Please design the last intermediate gear in a toy's reduction train. It turns at about 245 rpm on a fixed 2 mm steel pin, between two boss faces 10.5 mm apart. Heights below are from the lower boss.

- **Driving pinion:** acetal, 10 teeth, module 0.5, 20°, profile shift +0.3, 11 mm away, from height 7.35 up to 11.45. The step must be 3.4:1.
- **Driven wheel:** acetal, 40 teeth, same module, shift −0.3, 12.5 mm away, height 0.85 to 4.35. It rises another 0.8 mm when its clutch slips and must stay in mesh. The step must be 4:1.
- **Clutch spring:** 6.2 mm across, on the driven wheel's axis above that wheel.

The clutch slips at 0.12 N m on the driven wheel, so the teeth there see up to 12 N. Greased, indoors, 200,000 a year.

The ratios and centres fix a wheel of 34 teeth and a pinion of 10. I mould them as one piece, because a joint between them would have to carry 12 N × 2.5 mm = 30 mN m on a part only 6 mm across. PA6 runs well against the acetal on both sides.

The pinion is 7.7 mm long. That covers the driven wheel in both positions and lifts the big wheel clear of it. The wheel's face is 2.5 mm, fully inside the driving pinion's length. Together they leave 0.3 mm of end play.

The pinion has a +0.3 shift, which thickens the roots of so few teeth; the wheel has −0.3 to match its mate. At 12 N over 3.5 mm of face, with a form factor of about 0.28, the pinion's roots see some 25 MPa.

The wheel's tips reach 8.95 mm, which passes the clutch spring by about 0.45 mm. The bore is 2.1 mm with a lead-in. A pin gate near the hub fills the teeth evenly.

The part in FreeCAD (millimetres):

```python
"""Third gear. The wheel stands on z = 0 and the pinion hangs under it, so z = 0 is 7.7 mm above the lower boss when the gear rests there."""

import math
import FreeCAD as App
import Part
from FreeCAD import Vector

MODULE, PINION, WHEELS, SHIFT, BACKLASH = 0.5, 10, (30, 32, 34, 40), 0.3, 0.05
TRAIN_LEAN = (90, 90, 110, 110)  # degrees from each wheel's axis to its pinion's
GEAR_FACE = 2.5
PINION_FACES = (4.4, 4.1, 4.1, 7.7)
PIN_D = 2
LEAD_IN = 0.3


def polar(radius, degrees):
    return Vector(radius * math.cos(math.radians(degrees)), radius * math.sin(math.radians(degrees)), 0)


def gear_outline(teeth, shift, facing):
    """Involute teeth of 20 degrees, long enough to overlap with all the bores' play taken up; a tooth's middle points toward facing."""
    pitch, pressure = MODULE * teeth / 2, math.radians(20)
    addendum, dedendum = (0.9, 1.4) if teeth == PINION else (1.2, 1.2)
    base, root, tip = pitch * math.cos(pressure), pitch - MODULE * (dedendum - shift), pitch + MODULE * (addendum + shift)
    involute = lambda r: math.tan(a := math.acos(min(base / r, 1))) - a
    half = lambda r: math.degrees((MODULE * (math.pi / 2 + 2 * shift * math.tan(pressure)) - BACKLASH) / (2 * pitch) + involute(pitch) - involute(r))
    low = max(base, root)
    radii, edges = (low, (2 * low + tip) / 3, tip), []
    for k in range(teeth):
        middle, step = facing + 360 * k / teeth, 360 / teeth
        rise, fall = ([polar(r, middle + way * half(r)) for r in radii] for way in (-1, 1))
        gap = [fall[0], *([polar(root, middle + half(low)), polar(root, middle + step - half(low))] if low > root else []), polar(low, middle + step - half(low))]
        edges += [Part.Arc(*rise).toShape(), Part.makeLine(rise[-1], fall[-1]), Part.Arc(*fall[::-1]).toShape(), *map(Part.makeLine, gap, gap[1:])]
    return Part.Face(Part.Wire(edges))


def wheel_outline(stage):
    return gear_outline(WHEELS[stage], -SHIFT, TRAIN_LEAN[stage] + 180 / WHEELS[stage])


def pinion_outline(stage):
    return gear_outline(PINION, SHIFT, TRAIN_LEAN[stage] + 180)


def bore(d, mouth):
    """A hole up the z axis, with a lead-in at its mouth."""
    lead_in = Part.makeCone(d / 2 + LEAD_IN, d / 2, LEAD_IN, Vector(0, 0, mouth))
    return lead_in.fuse(Part.makeCylinder(d / 2, 20 - LEAD_IN, Vector(0, 0, mouth + LEAD_IN)))


stage = 2

wheel = wheel_outline(stage).extrude(Vector(0, 0, GEAR_FACE))
pinion = pinion_outline(stage + 1).extrude(Vector(0, 0, -PINION_FACES[stage + 1]))
gear = wheel.fuse(pinion).removeSplitter()
gear = gear.cut(bore(PIN_D + 0.1, -PINION_FACES[stage + 1])).removeSplitter()

result = gear
Part.show(result)
```
